- Fixes a steel guide rod to a flat aluminium arm in a climbing robot's sliding spine. The rod must slide in freely during assembly and be locked afterwards.
- The rod is 4.76 mm in diameter and lies directly on the arm. Its centre is 3.5 mm in from the arm's end.
- The arm is 3.18 mm thick and 19.05 mm wide along the rod. It has two 3.4 mm holes for M3 screws, 7.5 mm inboard of the rod's centre and 11.5 mm apart along it. The screws come from the far side, with their heads on the arm.
- Swinging legs pass 8.4 mm above the arm's face.
- If the slide seizes, the spine pushes 55 N along the rod at each clamp.
- Need: 200 a year, for dry outdoor use.

The screws can't go through the rod's line, so the clamp works as a lever. I mill it from 6061 bar, tapped M3, with a toe that reaches over the rod.

Its foot is a rib only 1 mm wide, 1.5 mm behind the screws and 9 mm from the rod. One sixth of the screws' pull therefore reaches the rod. At 0.4 N m each M3 screw pulls about 667 N, so the pinch is 2 × 667 / 6 = 220 N. With a friction of 0.15 on two sides it holds 66 N, against the 55 N asked. That margin is modest, so the tightening torque matters.

The rib is 0.2 mm short of the arm when the toe first touches, so the pinch always lands on the rod. A groove of the rod's own diameter spreads it.

The toe is 3.18 mm thick and sees 220 × 3.6 / 32 = 25 MPa. The body is 6.7 mm high, which gives an M3x10 screw 6.2 mm of thread. The top stands 7.3 mm above the arm, clear of the legs.

The part in FreeCAD (millimetres):

```python
"""Rod clamp. A toe clamp: its foot is a rib, which the screws draw the last 0.2 down, so that the toe pinches the rod.

x = 0 is the rod's centre, with +x toward the arm's end; z = 0 is the body's underside, 0.6 above the arm's face when the toe first touches."""

import FreeCAD as App
import Part
from FreeCAD import Vector

BAR_W = 19.05
BAR_T = 3.18
GUIDE_D = 4.76
GUIDE_X = 41
ARM_L = 89
CLAMP_BOLT_X, CLAMP_BOLT_PITCH, CLAMP_H = 33.5, 11.5, 6.7
CLAMP_BODY, CLAMP_GAP = 12, 0.6
CLAMP_RIB, CLAMP_RIB_H, CLAMP_RIB_X = 1, 0.4, CLAMP_BOLT_X - 1.5  # so near the screws that a sixth of their pull reaches the guide: 220 N at 0.4 N m
CLAMP_TOE = ARM_L / 2 - GUIDE_X
CLAMP_AXIS = GUIDE_D / 2 - CLAMP_GAP
CLAMP_HOLES = [(side * CLAMP_BOLT_X, way * CLAMP_BOLT_PITCH / 2) for side in (1, -1) for way in (1, -1)]
groove = GUIDE_D
foot_x = CLAMP_RIB_X - GUIDE_X
foot_w = CLAMP_RIB
foot_h = CLAMP_RIB_H

body = Part.makeBox(CLAMP_BODY, BAR_W, CLAMP_H, Vector(CLAMP_TOE - BAR_W, -BAR_W / 2, 0))
bar = Part.makeBox(BAR_W, BAR_W, BAR_T, Vector(CLAMP_TOE - BAR_W, -BAR_W / 2, CLAMP_H - BAR_T))
foot = Part.makeBox(foot_w, BAR_W, foot_h, Vector(foot_x - foot_w / 2, -BAR_W / 2, -foot_h))
clamp = body.multiFuse([bar, foot]).removeSplitter()

cuts = [Part.makeCylinder(groove / 2, BAR_W, Vector(0, -BAR_W / 2, CLAMP_AXIS), Vector(0, 1, 0))]
for x, y in CLAMP_HOLES[:2]:
    cuts.append(Part.makeCylinder(1.5, CLAMP_H + foot_h + 2, Vector(x - GUIDE_X, y, -foot_h - 1)))  # M3
clamp = clamp.cut(cuts).removeSplitter()

result = clamp
Part.show(result)
```
